A small latch in a circuit breaker has to drop back over its pawl after every trip, and this spring turns it there with about 1 N mm at rest and no more than 2 N mm after the latch has moved 18°, since the thermal release that works against it can spare little force. It sits round a hub 4.2 mm in diameter, between the latch's plate and a cover boss 2.5 mm above it; from the hub's axis, one end bears on a post of the latch's carrier, 2.4 mm in diameter, 8.9 mm out at -18°, which rises 1.4 mm above the plate, and the other on a latch peg 1.6 mm in diameter, 5.5 mm out at 228°, which rises 2.9 mm. The breaker works at -25 to 45 °C for 10,000 operations, and 2,000,000 springs are needed a year.

The torque is small and the room is flat, which suits a torsion spring of thin wire: 0.3 mm spring steel, coiled to a mean diameter of 5.2 mm. That leaves 0.35 mm all round the hub, so the coils can tighten without gripping it.

About 3.4 turns stand 1.65 mm high in the 2.5 mm available. With the bending of the legs they count as 3.65 turns, and the rate is 206,000 × 0.3⁴ / (10.8 × 5.2 × 3.65) = 8.1 N mm per turn. Fitted with 50° of preload, the spring gives 1.1 N mm; 18° more brings it to 1.5 N mm. The wire then carries 32 × 1.5 / (π × 0.3³) = 570 MPa, which is modest for spring wire.

The lower leg leaves the coil 0.6 mm above the plate, where the short post still reaches it. The upper leg leaves at 1.95 mm and bears on the taller peg. Each leg runs 0.8 mm past its point of contact, so it doesn't slip off as the latch turns.

The part in CadQuery (millimetres):

```python
"""Latch spring as fitted, round the hub's axis; the top of the latch's plate is at z = 4.

The free spring is wound with 50° less wrap than drawn here, which gives the preload.
"""

from math import acos, atan2, cos, degrees, hypot, radians, sin, sqrt
import cadquery as cq

STOP_POST = (8.5, -2.7)
POST_R = 1.2
PEG_R = 0.8


def polar(radius, angle, centre=(0, 0)):
    return centre[0] + radius * cos(radians(angle)), centre[1] + radius * sin(radians(angle))


def bearing(point):
    return degrees(atan2(point[1], point[0]))


def torsion(wire, radius, turns, hand, level, *pegs):
    """Sizes of a torsion spring whose lower and upper leg bear on two pegs (centre, radius)."""
    angles, legs = [], []
    for (centre, peg_r), way in zip(pegs, (hand, -hand)):
        reach = radius + wire / 2 + peg_r - 0.03
        angles.append(bearing(centre) + way * degrees(acos(reach / hypot(*centre))))
        legs.append(sqrt(hypot(*centre) ** 2 - reach ** 2) + 0.8)
    return dict(wire=wire, radius=radius, pitch=wire + 0.1, hand=hand, level=level, legs=legs,
                start=angles[0], wrap=360 * turns + hand * (angles[1] - angles[0]) % 360)


LATCH_PEG = polar(5.5, 228)
LATCH_SPRING = torsion(0.3, 2.6, 3, 1, 4.6, (STOP_POST, POST_R), (LATCH_PEG, PEG_R))


def torsion_path(radius, pitch, hand, level, legs, start, wrap, **_):
    coils = cq.Wire.makeHelix(pitch, pitch * wrap / 360, radius, lefthand=hand < 0).Edges()[0]
    first, last = coils.startPoint(), coils.endPoint()
    lower = cq.Edge.makeLine(first - coils.tangentAt(0) * legs[0], first)
    upper = cq.Edge.makeLine(last, last + coils.tangentAt(1) * legs[1])
    path = cq.Wire.assembleEdges([lower, coils, upper])
    return path.moved(cq.Location((0, 0, level), (0, 0, 1), start))


sizes = LATCH_SPRING

path = torsion_path(**sizes)
spring = (
    cq.Workplane(cq.Plane(origin=path.positionAt(0), normal=path.tangentAt(0)))
    .circle(sizes["wire"] / 2)
    .sweep(path, transition="transformed")
)

result = spring
```
